**Anchor for a wire bundle on a circuit board**

- Twelve thin wires leave the top of a plug, 9 mm above the board, and twist as a robot joint turns. They're tied down beside the plug, so that no pull or twist reaches its contacts.
- The board is 1.6 mm thick. Datum: its top face. Nothing may stand out below its underside, where sensors run close.
- The board has two plated holes of 1.5 mm for the part, 7 mm apart.
- The bundle is 4 mm across and runs in line with the two holes. The cable tie is 2.5 mm wide and must not slide off.
- The tie point must lie above the plug's top, and no more than 15 mm over the board.
- Pull on the bundle: 5 N in any direction.
- Dry, inside a closed housing.
- 32,000 a year.

A staple of round wire does the whole job: two legs in the holes and a bar for the tie. Brass takes solder without plating, and at 32,000 a year a wire bender makes the piece in one go with no waste.

The wire is 1.4 mm, which leaves 0.1 mm of play in the holes. The bar's centre stands 12 mm above the board, so its underside clears the plug's height by 2.3 mm. The bends have a radius of 2.2 mm on the centreline. That leaves 7 − 4.4 = 2.6 mm of straight bar, just enough for the 2.5 mm tie, and the bends keep it from wandering.

The legs end flush with the board's underside. A 5 N pull across the bar acts at the middle of the bundle, 14.7 mm up, and bends each leg with 5/2 × 14.7 = 37 N mm. On a 1.4 mm wire that is about 140 MPa, which drawn brass bears.

CAD program (CadQuery, mm):

```python
"""Low wire bridge."""

import cadquery as cq

BOARD_THICK = 1.6
BRIDGE_WIRE = 1.4
BRIDGE_SPAN = 7
BRIDGE_BEND = 2.2
BRIDGES = {"Low": 12, "High": 22}
height = BRIDGES["Low"]

half = BRIDGE_SPAN / 2
path = (
    cq.Workplane("XZ")
    .moveTo(-half, -BOARD_THICK)
    .lineTo(-half, height - BRIDGE_BEND)
    .tangentArcPoint((-half + BRIDGE_BEND, height), relative=False)
    .lineTo(half - BRIDGE_BEND, height)
    .tangentArcPoint((half, height - BRIDGE_BEND), relative=False)
    .lineTo(half, -BOARD_THICK)
)

result = (
    cq.Workplane("XY", origin=(-half, 0, -BOARD_THICK))
    .circle(BRIDGE_WIRE / 2)
    .sweep(path)
)
```
